A toy quadcopter holds its height by an air-pressure sensor on its circuit board. Light, and gusts from its own rotors, upset the reading, so the sensor needs a shield that still lets the pressure through.

The sensor is 2.5 x 2 mm in plan, with a small vent in its lid. The body's flat ceiling is 3.05 mm above the lid, give or take a few tenths. The strip of ceiling there is about 4.6 mm wide and longer than you need; its length runs along the sensor's 2 mm side. The sensor's middle is 1.8 mm from one long edge of the strip, beyond which the ceiling is open. The shield is fixed to the ceiling before the body is lowered onto the board, and it mustn't press hard on the sensor or seal the vent. One per aircraft, 60,000 a year.

Pressure has to pass but draughts mustn't, which calls for a soft open-cell foam. It is dark grey, to keep the light out. It is die-cut from sheet with adhesive on one face. That face goes to the ceiling; the bare one lies on the vent, so no glue can block it.

The pad is 4 mm thick in a 3.05 mm gap. It is squeezed by 0.95 mm, about a quarter, so it still touches when the gap varies by a few tenths, and it presses only gently.

In plan it is 4 x 6 mm. The 4 mm fits the strip of ceiling. The pad is stuck on flush with the strip's open edge, and overlaps the sensor by about 0.5 mm on that side and 1 mm on the other; along the strip there is room for 2 mm. The corners are rounded to 1 mm, so that they don't catch and peel as the body comes down.

The part in build123d (millimetres):

```python
"""Barometer pad."""

from build123d import *

BAROMETER_PAD = (4, 6, 4)
PAD_R = 1


def soft_pad(width, length, thickness):
    with BuildPart() as pad:
        with BuildSketch():
            RectangleRounded(width, length, PAD_R)
        extrude(amount=thickness)
    return pad.part


result = soft_pad(*BAROMETER_PAD)
```
